Barrel of a valve's air cylinder, on a 70 × 84 mm base. Heights count from the base.

- Ends: base boss 58.85 mm, 2 high. Cover at 128, boss 63.85 mm, 2 deep, sealed by a 64 × 1.5 O-ring.
- Four 9 mm tie rods on a 56.5 mm square.
- Below height 62: a 46 mm bellows.
- Pressed-in floor: 61 mm, heights 62 to 71.
- Piston: 63 mm bore, 3 mm O-ring in a 58 mm groove, between 71 and 126. It enters from the cover end.
- Top face: air ports at 70 (feeds above the floor) and 100 (feeds below the cover), 7 bar, throttled; block screws M3 at 61 and 109, ±14 sideways.
- Underside: two 4 mm pins, 12 mm apart, travel from 26 to 57 with a slider's 8.2 mm bosses. Box screws M4 at 4.25 and 84.75, ±20; earth screw M4 at 13, 15 sideways.
- Two 3 mm steel balls, pressed in, close the drilled air passages: one in the top face at 123.5, one in the cover end.
- 200 °C bakes; 1,000 a year.

Rod channels, slider groove and outside run the full length, so an extruded 6063 section supplies them all. The four channels, 9.6 mm wide, are open at the corners, which spares the die slender cores. Sawing, boring, drilling and milling do the rest, and the barrel is anodised.

The bore widens toward the cover: 58 mm round the bellows, 61 for the floor, 63 for the piston, 64 at the mouth. Floor and piston can so enter from one end, and 20° slopes lead the seals in. At 64 mm the piston's O-ring is not squeezed, so it passes the upper air hole unharmed.

At the sides, the wall round the piston's running bore thins to 35 - 31.5 = 3.5 mm; 7 bar stretches it at 0.7 × 31.5 / 3.5 = 6.3 MPa.

A 2.9 mm gallery in the top wall takes air from the second port to the cover end. A 1 mm hole in each path throttles it.

Underneath, a 17 mm slot gives the pins their way. It ends at 61, 1 mm short of the floor. The bosses run in a groove 21 mm wide and 5 mm deep.

The model, in build123d:

```python
"""Barrel. Its base is z = 0 and its top face looks toward +Y.

Lengthwise places, such as FLOOR_X, count from the valve's bore, 280 mm below the base.
"""

from math import radians, tan
from build123d import *

TAP_DRILL = {3: 2.5, 4: 3.3, 6: 5, 8: 6.8}
FACE_SEAL_DEPTH, LEAD_IN = 1.15, 20  # seat of a 1.5 cord; slope that an O-ring passes
CYL_W = 70
CYL_H = 84
BARREL_X = 280
COVER_X = 408
SHAFT_PITCH = 56.5
SHAFTS = [(i * SHAFT_PITCH / 2, j * SHAFT_PITCH / 2) for i in (-1, 1) for j in (-1, 1)]
CHANNEL_D, LIP_Z, GROOVE_W, GROOVE_DEPTH = 9.6, 27, 21, 5
REGISTER_D = 59
REGISTER_H = 2
VOID_D = 58
CYL_BORE = 63
CYL_MOUTH = 64
COVER_SEAL_D = 67.6
SLOT_W, SLOT_X = 17, 341  # way of the driving pins
FLOOR_X = 342
FLOOR_D = 61
FLOOR_L = 9
PISTON_X = FLOOR_X + FLOOR_L
BLOCK_X = 365
AIR_PITCH = 30
BLOCK_SCREWS = [(x, y) for x in (-24, 24) for y in (-14, 14)]
AIR_X = (BLOCK_X - AIR_PITCH / 2, BLOCK_X + AIR_PITCH / 2)  # opens, closes
AIR_D = 2.9
FEED_D = 4
PLUG_BALL = 3
GALLERY_Z = 37
PLUG_X = 403.5
FEED_X, PLUG_SEAT_D = PISTON_X + 2, 2
THROTTLE_D = 1  # in each port: a stroke takes 0.8 s and lands softly
BOX_X = 324.5
BOX_SCREWS = [(x, y) for x in (-40.25, 40.25) for y in (-20, 20)]
EARTH = (293, 15)
EARTH_DEPTH = 9
CUT = Mode.SUBTRACT
ON_FLOOR = (Align.CENTER, Align.CENTER, Align.MIN)


def disc(d, z0, z1, mode=Mode.ADD):
    with Locations((0, 0, (z0 + z1) / 2)):
        Cylinder(d / 2, abs(z1 - z0), mode=mode)


def tapped(d, mouth, end):
    """A blind thread, with the tap drill's hole half a diameter deeper."""
    disc(d, mouth, end, CUT)
    disc(TAP_DRILL[d], mouth, end + (d if end > mouth else -d) / 2, CUT)


def lead_in(small, large):
    """Length of the slope between two diameters."""
    return (large - small) / 2 / tan(radians(LEAD_IN))


def barrel_profile():
    corner = SHAFT_PITCH / 2
    with BuildSketch() as s:
        Rectangle(CYL_W, CYL_H)
        for x, y in SHAFTS:
            with Locations((x, y)):
                Circle(CHANNEL_D / 2, mode=CUT)
            with Locations((x / corner * CYL_W / 2, y / corner * CYL_H / 2)):
                Rectangle(CYL_W - SHAFT_PITCH + CHANNEL_D, CYL_H - SHAFT_PITCH, mode=CUT)
                Rectangle(CYL_W - SHAFT_PITCH, CYL_H - 2 * LIP_Z, mode=CUT)
        with Locations((0, -CYL_H / 2)):
            Rectangle(GROOVE_W, 2 * GROOVE_DEPTH, mode=CUT)
        fillet([v for v in s.vertices() if abs(abs(v.Y) - corner) > 0.01], 0.8)
        Circle(VOID_D / 2, mode=CUT)
    return s.sketch


def bored_barrel():
    """The mouth is relieved past the cross hole, so that the piston seal passes it unsqueezed."""
    length = COVER_X - BARREL_X
    with BuildPart() as p:
        extrude(barrel_profile(), length)
        disc(REGISTER_D, 0, REGISTER_H + 1, CUT)
        disc(FLOOR_D, FLOOR_X - BARREL_X, length, CUT)
        for small, large, x in ((FLOOR_D, CYL_BORE, PISTON_X), (CYL_BORE, CYL_MOUTH, PLUG_X - 2 * PLUG_SEAT_D)):
            with Locations((0, 0, x - BARREL_X)):
                Cone(small / 2, large / 2, lead_in(small, large), align=ON_FLOOR, mode=CUT)
                disc(large, lead_in(small, large), length, CUT)
        disc(COVER_SEAL_D, length - FACE_SEAL_DEPTH, length, CUT)
    return p.part


top = CYL_H / 2
with BuildPart() as p:
    add(bored_barrel())
    with Locations((0, GALLERY_Z)):  # leads the closing air behind the piston
        disc(AIR_D, AIR_X[1] - THROTTLE_D - BARREL_X, COVER_X - BARREL_X, CUT)
    upright = Plane((0, 0, -BARREL_X), x_dir=(0, 0, 1), z_dir=(0, 1, 0))
    with Locations(upright):
        for x, d, end in ((FEED_X, FEED_D, GALLERY_Z - 2), (FEED_X, THROTTLE_D, 0), (AIR_X[1], THROTTLE_D, GALLERY_Z),
                          (PLUG_X, AIR_D, top - PLUG_BALL), (PLUG_X, PLUG_SEAT_D, 0)):
            with Locations((x, 0)):
                disc(d, end, top, CUT)
        with Locations([(BLOCK_X + x, y) for x, y in BLOCK_SCREWS]):
            tapped(3, top, top - 8)
        with Locations([(BOX_X + x, y) for x, y in BOX_SCREWS]):
            tapped(4, -top, 12 - top)
        with Locations(EARTH):
            tapped(4, -top, EARTH_DEPTH - top)
    with BuildSketch(upright):
        with Locations((BARREL_X, 0)):
            RectangleRounded(2 * (SLOT_X - BARREL_X), SLOT_W, 3.5)
    extrude(amount=-top, mode=CUT)

result = p.part
```
